Case of a robot's wrist joint, which turns one link against the next. Heights are from the joint's seam, along its axis.

- Gear unit, 70 mm across: enters from the seam and seats at 25.5, by six M3 screws on a 63 circle.
- Stator, 50 across: bonded in from 31.5 to 39.5. Its windings, 46.8 across, reach 4 further. Its leads go up to the board 21 from the axis, through a 6 mm hole.
- Rotor bearing, 24 across: from 47 to 52.
- Brake and three M3 standoffs, 28 from the axis, stand at 54. They carry a 65 mm board at 69, under a lid whose rim slopes 22 degrees. The brake lies at 120 degrees from the port and has four M2 screws: two 16 out and 5 to each side, two 21.75 out and 7.5 to each side.
- Neighbouring link: enters from the side on an axis at 47, with a 65.9 spigot, 8 long, and six radial M3 threads 3.7 from its face. That face is 47.65 from the joint's axis. Wires pass from there to the board.
- Seals: a slide ring runs on the case's end face, at 2.3. A rubber band, 8 wide and 1 thick, covers the radial screws. The lid's gasket lies on the case's rim, which crosses the axis at 73 and rises toward the port.
- Torque: 11 N m steady, 28 peak. Humid air.
- 30 a year; no costly tooling.

A barrel with a side port that flows out of it would waste most of a milled block, and thirty a year don't pay for a die. So it is sand cast in A356 and the seats are machined.

The barrel is 76 mm across. That leaves 3 mm of wall round the gear and 4 mm round the board. Beside the port's passage, from 18 to 25.5, the gear's wall is only 2.2 mm. There it just centres the gear, whose torque goes through the screws into the seat, but a shifted core thins it further, so it is measured after boring. The seats step down from the seam: 70 for the gear, 50 for the stator up to a shoulder at 39.5, 24 for the bearing. A floor from 47 to 54 holds the bearing and takes the threads for brake and standoffs.

The port has a 66 mm socket, 8 deep, with a 4 mm wall in which the radial screws' heads are countersunk. At 28 N m each of the six carries 28 / 0.033 / 6 = 141 N. Behind the socket a 58 mm cored passage leads the wires past the motor to the room under the lid.

The model, in FreeCAD:

```python
"""Small housing."""

import math

import FreeCAD as App
import Part
from FreeCAD import Vector

SEAM = 2.3
LID_SLANT = 22
HEAD_SUNK = 0.2
PITCH = {2: 0.4, 3: 0.5}
TAP_DRILL = {2: 1.6, 3: 2.5}

d, port_z, port_x, rim_z, top_z, room = 76, 47, 47.65, 73, 99, 68
pillar_r, pillar_angles = 28, (60, 180, 300)
socket, socket_l, band = 66, 8, 8
m, screws, radial_z = 3, 6, 3.7
# size 14 strain wave unit
ring_z, seat_z, gear, gear_pcd, screw_l = 11, 25.5, 70, 63, 20
# frameless motor, shaft and bearings 6802
stator, stack_z, stack, stator_rim = 50, 31.5, 8, 1.6
wall_z, floor_z = 47, 54
bearing = (15, 24, 5)
# brake, encoders and board
guide_thick, guide_pin, guide_m = 4, 3, 2  # the steel block that takes the blow on a brake pin
solenoid, solenoid_r, brake_angle = (15, 10, 9), 18, 120
lead_r, lead_hole, motor_lead = 21, 6, 228

X, Y, Z = Vector(1, 0, 0), Vector(0, 1, 0), Vector(0, 0, 1)
ALONG_X = App.Placement(Vector(0, 0, 0), App.Rotation(Y, 90))
FLIP = App.Placement(Vector(0, 0, 0), App.Rotation(X, 180))
HERE = App.Placement()


def pos(x, y, z):
    return App.Placement(Vector(x, y, z), App.Rotation())


def rot_z(angle):
    return App.Placement(Vector(0, 0, 0), App.Rotation(Z, angle))


def turn(points):
    """A revolve about z, from a half section of (radius, z)."""
    corners = [Vector(r, 0, z) for r, z in points]
    face = Part.Face(Part.makePolygon(corners + [corners[0]]))
    return face.revolve(Vector(0, 0, 0), Z, 360)


def drill(places, d, depth, thread=0, cone=0):
    r = (TAP_DRILL[d] if thread else d) / 2
    mouth = [(d / 2, 0)]
    if cone:
        mouth = [(cone / 2 + 0.3, 0.3), (d / 2, (d - cone) / 2)]
    threaded = [(d / 2, -thread), (r, -thread)] if thread else []
    tool = turn([(0, mouth[0][1]), *mouth, *threaded, (r, -depth), (0, -depth - 0.6 * r)])
    return [tool.transformed(place.toMatrix()) for place in places]


def tapped(places, m, thread, depth=None):
    return drill(places, m, depth or thread + 3 * PITCH[m], thread)


def circle_of(count, pcd, z, start=0, facing=HERE):
    return [rot_z(start + 360 * k / count) * pos(pcd / 2, 0, z) * facing for k in range(count)]


def port_blend(end):
    """The side port: it flows out of the barrel and is round, d across, at x = end."""
    big, r = d / 2 - 0.5, d / 2
    wrap, high = math.radians(86), r + 2.5

    def ring(t, shrink=1.0):
        points = []
        for k in range(24):
            s, c = math.sin(k * math.pi / 12), -math.cos(k * math.pi / 12)
            root = Vector(big * math.cos(wrap * s), big * math.sin(wrap * s), high * c)
            crease = Vector(math.sqrt(r ** 2 - (r * s) ** 2 + (0.3 * r * s * s) ** 2), r * s, r * c)
            p = root * (1 - t) ** 2 + crease * (2 * t * (1 - t)) + Vector(end, r * s, r * c) * (t * t)
            points.append(Vector(p.x if shrink == 1 else -8, p.y * shrink, port_z + p.z * shrink))
        curve = Part.BSplineCurve()
        curve.interpolate(Points=points, PeriodicFlag=True, Parameters=[float(k) for k in range(25)])
        return Part.Wire([curve.toShape()])

    buried, rings = ring(0, 0.6), [ring(k / 4) for k in range(5)]
    faces = [Part.Face(buried), *Part.makeLoft([buried, rings[0]], False, True).Faces,
             *Part.makeLoft(rings, False, False, False, 8).Faces, Part.Face(rings[-1])]
    shell = Part.Compound(faces)
    shell.sewShape(1e-4)
    return Part.Solid(shell.Shells[0])


def housing_skin():
    """Barrel and port, up to the slanted rim."""
    barrel = Part.makeCylinder(d / 2, top_z + 10 - SEAM, Vector(0, 0, SEAM)).rotated(Vector(0, 0, 0), Z, 180)
    rim_plane = App.Placement(Vector(0, 0, rim_z), App.Rotation(Y, -LID_SLANT))
    above = Part.makeBox(200, 200, 100, Vector(-100, -100, 0)).transformed(rim_plane.toMatrix())
    return barrel.fuse(port_blend(port_x - band)).cut(above).removeSplitter()


def port_way():
    """The cored passage from the port, past the motor's sleeve, to the room under the lid"""
    start = 0.28 * d
    way = Part.makeCylinder((socket - 8) / 2, port_x - start, Vector(start, 0, port_z), X)
    ledge = ring_z + screw_l + 7
    outer, inner = (d - 1.5) / 2, (stator + 9) / 2
    return way.cut(turn([(0, 0), (outer, 0), (outer, ledge), (inner, ledge + 2), (inner, floor_z + 3), (0, floor_z + 3)]))


def socket_holes():
    """The ring of radial screws in the socket."""
    port = pos(port_x, 0, port_z) * ALONG_X
    places = [port * p for p in circle_of(screws, d - 2, -radial_z, 180 / screws, ALONG_X)]
    return drill(places, m + 0.2, (d - socket) / 2, cone=2.24 * m + 2 * HEAD_SUNK + 0.04)


def gear_holes():
    return tapped(circle_of(screws, gear_pcd, seat_z, 180 / screws, FLIP), m, ring_z + screw_l + 2.2 - seat_z)


def floor_holes():
    thick = floor_z - wall_z
    length, wide, _ = solenoid
    brake = rot_z(brake_angle)
    pillars = [rot_z(a) * pos(pillar_r, 0, floor_z) for a in pillar_angles]
    solenoid_screws = [brake * pos(solenoid_r + length / 4, y, floor_z) for y in (-wide / 2 - 2.5, wide / 2 + 2.5)]
    reach = guide_pin + guide_m
    guide_screws = [brake * pos(solenoid_r - guide_thick / 2, y, floor_z) for y in (-reach, reach)]
    lead = rot_z(motor_lead) * pos(lead_r, 0, floor_z)
    return [*tapped(pillars, 3, 7), *tapped(solenoid_screws, 2, 4.2, 5.2),
            *tapped(guide_screws, guide_m, thick + 1), *drill([lead], lead_hole, thick + 0.5)]


def housing_bores():
    """Gear unit, stator, end winding, rotor bearing and shaft: (diameter, up to z)"""
    return [(gear + 0.03, seat_z), (stator + 0.06, stack_z + stack), (stator - 2 * stator_rim + 1.6, wall_z),
            (bearing[1] + 0.01, wall_z + bearing[2]), (bearing[1] - 4, floor_z)]


case = housing_skin()
case = case.fuse(Part.makeCylinder((d - 2) / 2, band + 0.3, Vector(port_x - band - 0.3, 0, port_z), X)).removeSplitter()
case = case.cut(Part.makeCylinder(socket / 2, socket_l, Vector(port_x - socket_l, 0, port_z), X))
case = case.cut(port_way())

outline, start = [(0, 0)], 0
for bore, z in [*housing_bores(), (room, top_z + 10)]:
    outline += [(bore / 2, start), (bore / 2, z)]
    start = z
case = case.cut(turn([*outline, (0, start)]))

for hole in [*gear_holes(), *floor_holes(), *socket_holes()]:
    case = case.cut(hole)

result = case.removeSplitter()
Part.show(result)
```
